On a robot cleaner's top, a finger works two push switches, for power and home. They sit 17 mm either side of the centre, stand 2.5 mm high on a board whose face is 7 mm below the deck, and need 0.4 mm of travel. A glued bezel on the deck, 54 by 19.5 mm outside, has a round-ended opening of 51 by 16.5 and stands 2.5 mm high. At mid-length its two long sides have notches underneath, 3.4 wide and 1.15 high. The deck is 3 mm thick, with 5 mm holes over the switches and two 2.5 mm holes 4 mm either side of the centre, across the width. Yearly need: 60,000.

Two separate buttons would each need a guide and a return spring. One cap on a central foot does both jobs: each end bends down onto its own switch. PC is moulded for this, because it bends often without cracking.

The cap is 50.4 by 15.9 mm, 0.3 clear of the bezel all round, and 1.2 thick. Bending it 0.5 mm over the 15.5 mm from foot to stem takes about 2 N and stresses it to about 9 MPa. The foot's ends run out under the bezel's notches, 1.1 mm high, and are trapped there. Two 2.35 mm pegs locate it in the deck. The stems end 2.6 mm above the board, so 0.1 mm of play keeps the switches free. At about 0.6 mm of stem travel the cap's tip meets the deck. By then the stem has pushed the switch 0.5 mm, 0.1 more than the travel it needs, so the deck comes too late to protect it: a hard push goes into the switch, which must be one that bears it.

The model, in build123d:

```python
"""Key. One cap on a central foot: each end bends down onto its switch. The origin is on the floor under the cap's centre, 78 below the deck."""

from build123d import *

DECK = 78
TOP = 80
CEILING = DECK - 3
DRAFT = 1.0
SIDES = (1, -1)
KEY_L = 54
KEY_W = 19.5
KEY_PITCH = 34


def both(x, y):
    return [(x, y), (x, -y)]


def disc(d, *at):
    with BuildSketch() as s:
        with Locations(*(at or [(0, 0)])):
            Circle(d / 2)
    return s.sketch


def rect(x0, x1, y0, y1, r=0):
    with BuildSketch() as s:
        with Locations(((x0 + x1) / 2, (y0 + y1) / 2)):
            RectangleRounded(abs(x1 - x0), abs(y1 - y0), r) if r else Rectangle(abs(x1 - x0), abs(y1 - y0))
    return s.sketch


def stadium(length, width, at=(0, 0), angle=0):
    with BuildSketch() as s:
        with Locations(at):
            SlotOverall(length, width, rotation=angle)
    return s.sketch


def prism(sketch, z0, z1, draft=DRAFT, plane=Plane.XY):
    """The sketch at z0, extruded to z1 and narrowing by the draft on its way."""
    with BuildPart() as p:
        extrude(sketch, amount=abs(z1 - z0), taper=draft)
    solid = p.part if z1 > z0 else p.part.mirror(Plane.XY)
    return solid.moved(plane.location * Location((0, 0, z0)))


def boss(sketch, z0, z1, draft=DRAFT, plane=Plane.XY):
    add(prism(sketch, z0, z1, draft, plane))


with BuildPart() as p:
    boss(stadium(KEY_L - 3.6, KEY_W - 3.6), TOP - 0.9, TOP + 0.3, 0)
    # Foot, pegs and stems
    boss(rect(-1.5, 1.5, -6.5, 6.5), TOP - 0.8, DECK, 0)
    boss(rect(-1.5, 1.5, 0.4 - KEY_W / 2, KEY_W / 2 - 0.4), TOP - 0.9, DECK, 0)
    boss(disc(2.35, *both(0, 4)), DECK + 0.1, CEILING, 0)
    boss(disc(2.6, *[(k * KEY_PITCH / 2, 0) for k in SIDES]), TOP - 0.8, 73.6)

result = p.part
```
